- Passes a finger's push from a flexible front foil to a switch on the board behind a steel panel.
- Datum: the panel's outer face. The panel is 1 mm thick with an 11 mm round hole.
- The switch button is 3.5 mm in diameter. Its top lies 2 mm behind the datum. It moves 0.25 mm at 3.2 N.
- The foil, 0.125 mm thick, lies 0.3 mm in front of the datum and is free across the hole.
- The nearest keys stand 12.5 mm apart.
- It must not fall out forwards if the foil is removed, nor jam when pressed off-centre.
- Ten to an instrument, 1,500 a year.

From the button's top to the foil is 2 + 0.3 = 2.3 mm, and that is the key's height. It is round, so it is turned from acetal bar and parted off. Acetal slides on the steel edge without grease.

The body is 10.5 mm in diameter, with 0.25 mm of play all round in the 11 mm hole. A 12 mm flange, 0.6 mm thick, keeps it behind the panel and still passes its neighbour by 0.5 mm. Even with the key pushed to one side, the flange overlaps the hole's edge by 0.25 mm. At rest there is 0.4 mm between flange and panel, so the flange does not hold the key off the button.

The front falls away by 0.4 mm from a 4 mm flat in the middle. The foil can then bend over a wide ring when the key travels its 0.25 mm.

CAD program (FreeCAD, mm):

```python
"""Key. z = 0 is its rear face, on the switch's button, 2 mm behind the panel's outer face; +z points to the foil."""

import FreeCAD as App
import Part
from FreeCAD import Vector

OVERLAY_T = 0.3
KEY_D = 10.5
KEY_FLANGE = (12, 0.6)
KEY_CROWN = (4, 0.4)
STANDOFF_L = 10
SWITCH_H = 8
KEY_H = STANDOFF_L - SWITCH_H + OVERLAY_T  # it lies between the switch's button and the top foil

body = Part.makeCylinder(KEY_D / 2, KEY_H - KEY_CROWN[1])
crown = Part.makeCone(KEY_D / 2, KEY_CROWN[0] / 2, KEY_CROWN[1], Vector(0, 0, KEY_H - KEY_CROWN[1]))  # room for the foil to flex
flange = Part.makeCylinder(KEY_FLANGE[0] / 2, KEY_FLANGE[1])  # keeps it behind the panel
key = body.multiFuse([crown, flange]).removeSplitter()

result = key
Part.show(result)
```
